Design the pivot for a hand tool with two crossed arms. One arm turns on it; the other is clamped to it and must not turn.

From the head's seat, in order:
- the turning arm, 7.1 mm thick, with a 6 mm bore and an 11 mm flat seat;
- the clamped arm, 7.1 mm thick, with a 4.1 mm bore;
- an M4 locknut, 5 mm high, tightened to 0.8 N m.

Both arms are cast in aluminium A380. The bores have 0.2 mm chamfers at the head's seat and at the clamped arm's inner face. The turning arm needs 0.1 to 0.3 mm of end play, whatever the nut does. Two thread pitches should show beyond the nut.

The joint carries about 140 N in use and 500 N at worst, swings 45°, runs without grease and gets wet with brine. It is held by a hexagon key during assembly. 100,000 a year.

A shoulder screw separates the two jobs. The turning arm runs on a plain shoulder 5.92 mm across, 0.08 mm under its bore. The shoulder is 7.3 mm long, so the nut clamps the other arm against its end and leaves 0.2 mm of play.

That end bears on a ring from 4.5 to 5.92 mm, or 11.6 mm². At 0.8 N m, part of which the nylon insert takes, the nut pulls with at most about 1,000 N, which makes 86 MPa, about half the 160 MPa at which the arm's A380 yields.

The 4 mm end is 13.5 mm long: 7.1 for the arm, 5 for the nut and 1.4 for two pitches. The domed head is 10 mm across, inside the 11 mm seat, with a 3 mm hexagon socket. Radii of 0.2 mm under head and shoulder sit in the bores' chamfers.

It is stainless 304, for the brine. At this volume it is cold headed, with a rolled thread; the shoulder is ground, because its length sets the play.

The part in CadQuery (millimetres):

```python
"""Pivot screw."""

import math

import cadquery as cq

SEAT_H = 7.1
BEARING_D = 6
AXIAL_PLAY = 0.2  # between the inner faces: the shoulder is so much longer than the turning arm is thick
THREAD_D, THREAD_PITCH = 4, 0.7
NUT_H = 5
SHANK_L, SCREW_CHAMFER = SEAT_H + NUT_H + 2 * THREAD_PITCH, 0.5
SHOULDER_D = BEARING_D - 0.08
SHOULDER_L = SEAT_H + AXIAL_PLAY
SCREW_R = 0.2
HEAD_D, HEAD_H, HEAD_RIM_H, SOCKET_AF, SOCKET_DEPTH = 10, 2.8, 1.4, 3, 2

r, end = THREAD_D / 2, -SHOULDER_L - SHANK_L
dome_h = HEAD_H - HEAD_RIM_H
dome_r = ((HEAD_D / 2) ** 2 + dome_h**2) / (2 * dome_h)
dome_a = math.asin(HEAD_D / 2 / dome_r) / 2  # from the axis to the middle of the arc

screw = (
    cq.Workplane("XZ")
    .moveTo(0, HEAD_H)
    .threePointArc(
        (dome_r * math.sin(dome_a), HEAD_H - dome_r * (1 - math.cos(dome_a))),
        (HEAD_D / 2, HEAD_RIM_H),
    )
    .lineTo(HEAD_D / 2, 0)
    .lineTo(SHOULDER_D / 2, 0)
    .lineTo(SHOULDER_D / 2, -SHOULDER_L)
    .lineTo(r, -SHOULDER_L)
    .lineTo(r, end + SCREW_CHAMFER)
    .lineTo(r - SCREW_CHAMFER, end)
    .lineTo(0, end)
    .close()
    .revolve(360, (0, 0, 0), (0, 1, 0))
)


def is_rounded(edge):
    if not edge.IsClosed():
        return False
    z = edge.Center().z
    root = abs(z + SHOULDER_L) < 0.01 and edge.radius() < r + 0.01  # the shoulder's end is ground flat out to its edge
    return z > -SHOULDER_L / 2 or root


screw = screw.edges("%CIRCLE").filter(is_rounded).fillet(SCREW_R)

socket = (
    cq.Workplane("XY", origin=(0, 0, HEAD_H))
    .polygon(6, SOCKET_AF / math.cos(math.pi / 6))
    .extrude(-SOCKET_DEPTH)
)

result = screw.cut(socket)
```
